In a welding robot's shoulder, a ring of screws joins the lower arm to its gearbox. The screws sit in a round well that needs a cover.

- The well is 110 mm across and 36 deep. The highest screw head stays 22 mm below its mouth.
- Round the mouth lies a milled seat, 138 mm across, in a recess 3 mm deep.
- Four M4 threads, 10 deep, lie in the seat on a 124 mm circle, evenly spaced.
- Keep out weld spatter and grinding dust. Liquid gasket may be used.
- The cover comes off when the screws are checked.
- It carries no working load, but may be leaned on.
- 400 a year.

This is a flat lid over a 110 mm hole, so a laser-cut disc of 3 mm 5052 aluminium does the job. It needs no forming, and no machining beyond two threads. White paint finishes it.

The disc is 136 mm across, which leaves 1 mm all round in the 138 mm seat. At 3 mm thick it lies level with the metal round the recess, so no edge stands up to catch spatter. It overlaps the well by 13 mm on every side, which gives the gasket a wide land.

Four 4.5 mm holes on the 124 mm circle take M4 screws. Each hole keeps 4.75 mm of metal toward the well and 3.75 mm toward the rim. The screw heads stand 4 mm proud. The inside stays flat, because the screws below end 22 mm short of it.

A plain disc would have nothing to lift it by once the gasket has set: it lies flush in its recess, and the 1 mm gap lets no lever under it. So two M4 threads go right through, opposite each other on the 124 mm circle and midway between screw holes. The laser cuts them at 3.3 mm, ready for the tap, and they are plugged while the cover is painted. Two of the cover's own screws, turned into them, push it off its seat. The gasket must run inside these threads, toward the well, where 5 mm of land is left for it.

The part in CadQuery (millimetres):

```python
"""Shoulder cap."""

import cadquery as cq

TAP_DRILL = {3: 2.5, 4: 3.3, 5: 4.2, 6: 5, 8: 6.8, 10: 8.5, 12: 10.2}
CLEAR = {3: 3.4, 4: 4.5, 5: 5.5, 6: 6.6, 8: 9, 10: 11, 12: 13.5}

CAP_D, CAP_T = (136, 118), 3


def cap_flat(d):
    return (
        cq.Sketch()
        .circle(d / 2)
        .parray(d / 2 - 6, 45, 360, 4)
        .circle(CLEAR[4] / 2, mode="s")
        .reset()
        .parray(d / 2 - 6, 0, 360, 2)
        .circle(TAP_DRILL[4] / 2, mode="s")  # tapped M4: two of the cap's screws push it off its gasket here
        .reset()
    )


result = cq.Workplane("XY").placeSketch(cap_flat(CAP_D[0])).extrude(CAP_T)
```
